Drying granules in a gas cartridge settle in transport, and loose layers would mix. This part keeps them pressed from the inlet end.

Datum is the inner face of the inlet plug once closed. The levelled granules begin 5.5 mm from it, in a 38.1 mm bore. During closing, the plug travels its last 2.5 mm into the tube. A threaded port, 11.1 mm across, runs through the plug on the axis. Users empty and refill the cartridge through it, so it must stay open, and the part must not come away with the granules.

The fill weighs 1.4 N, its pellets are 1.6 mm thick, and it may settle by 2 cc. Gas at up to 2 L/min flows through from the port at 5 to 50 °C. Make 2,000 a year.

Open-cell polyester foam presses gently over nine tenths of the bed's face and lets gas through. It is blanked as a plain ring on a steel-rule die and cemented to the plug, so it stays behind when the cartridge is emptied.

The free thickness is 8 mm: the 5.5 mm space plus the plug's last 2.5 mm of travel. The ring therefore lies flush with the plug's starting position and is squeezed 31% as the plug goes home. It can follow 2.5 mm × 1,027 mm² = 2.6 cc of settling, though its push fades towards the end. At first it is estimated at 4 N, against 1.4 N of fill.

This holds for the first fill only. Once the cartridge is emptied, the ring springs back to 8 mm, and granules poured in through the port do not squeeze it again. A refill therefore lies unpressed, and the ring does not follow its settling. The user's instructions must say so: refill the cartridge where it is used, tap the granules down and top them up, and do not ship it again.

The outside matches the 38.1 mm bore, so pellets cannot creep past. The 12 mm hole clears the port by 0.45 mm a side and is itself filled with pellets.

The part in build123d (millimetres):

```python
"""Bed cushion. At its free thickness, which the inlet plug squeezes 31%. Its bore leaves the port open for a refill."""

from build123d import *

BORE_D = 38.1
CUSHION_BORE = 12
CUSHION_T = 8
ON_BASE = (Align.CENTER, Align.CENTER, Align.MIN)

with BuildPart() as cushion:
    Cylinder(BORE_D / 2, CUSHION_T, align=ON_BASE)
    Hole(CUSHION_BORE / 2)

result = cushion.part
```
